Please design the foot that carries a whip antenna's SMA jack on top of a level frame tube. All heights are from the tube's axis.

The tube is 14 mm across with a 1 mm wall, and has a vertical 5.2 mm hole through both walls. A saddle on it has a hexagonal pocket, 8.2 mm across flats, from 8 up to 10.5 mm. Under the tube a long M5 cap nut bears at −7 mm, with 9 mm of thread.

The jack sits at 15 mm and is soldered on. Its tail is 3.2 mm across and 6 mm long, and from it comes a 1.8 mm coaxial lead, already attached, which must turn into the tube toward one side. Screwing on the whip must not twist that lead. The whip weighs 7 g. We need 100 a year.

Since the lead comes ready-fitted to its jack, the foot has to go into the tube together with the lead and then let it out sideways. I turn it from hexagonal brass bar, which machines cleanly and takes solder.

- The 8 mm hexagon runs from 8 to 15 mm. Its lowest 2.5 mm sits in the saddle's pocket, which takes the torque when the whip is screwed on.
- The 5 mm shank reaches down to −14 mm. That puts 7 mm of M5 thread into the nut and leaves 2 mm free at its end.
- A 3.3 mm bore, 6 mm deep, takes the jack's tail, and a 2 mm bore below it takes the lead.
- From 5.5 mm down, a 2 mm slot opens the shank to one side and through its tip. The lead lies in it during fitting, then leaves along the tube. The slot weakens the shank and leaves 6.7 mm² at the thread's root. A 7 g whip asks little of that, but the nut's pull asks more. Tighten the nut to 0.15 N m only: it then pulls with about 0.15 / (0.2 × 0.005) = 150 N, which puts some 45 MPa on the brass, bending included. About half the torque also twists the shank, which the slot leaves open, with a torsion constant of only some 1.7 mm⁴: 75 N mm × 1 mm / 1.7 mm⁴ = 44 MPa of shear. Together that makes √(45² + 3 × 44²), some 90 MPa, against a yield point of about 170 MPa. Secure the nut with a bead of silicone sealant round its foot, and cut that away before undoing it; threadlocker would hold harder than the shank can bear. The 2 N m usual for M5 in brass would overstrain the shank.

The part in CadQuery (millimetres):

```python
"""Antenna stud. Carries an SMA jack above the strut, whose axis is at z = 0. The jack's lead comes down the bore, lies in the slot while the stud goes in, and leaves it toward -x."""

import math

import cadquery as cq

STUD_D = 5
STUD_FLATS = 8
STUD_TIP = -14
STUD_SEAT = 8
STUD_TOP = 15
STUD_SLOT_W = 2
STUD_SLOT_TOP = 5.5
JACK_TAIL_L = 6
JACK_BORE = 3.3

stud = (
    cq.Workplane("XY", origin=(0, 0, STUD_SEAT))
    .polygon(6, STUD_FLATS / math.cos(math.pi / 6))
    .extrude(STUD_TOP - STUD_SEAT)
    .faces("<Z")
    .workplane()
    .circle(STUD_D / 2)  # M5
    .extrude(STUD_SEAT - STUD_TIP)
    .faces("<Z")
    .edges()
    .chamfer(0.6)
    .faces(">Z")
    .workplane()
    .cboreHole(STUD_SLOT_W, JACK_BORE, JACK_TAIL_L, depth=STUD_TOP - STUD_SLOT_TOP + STUD_SLOT_W)
)
slot = (
    cq.Workplane("YZ", origin=(STUD_SLOT_W / 2, 0, STUD_SLOT_TOP - STUD_SEAT + STUD_TIP))
    .slot2D(2 * (STUD_SEAT - STUD_TIP), STUD_SLOT_W, 90)
    .extrude(-STUD_D)
)

result = stud.cut(slot)
```
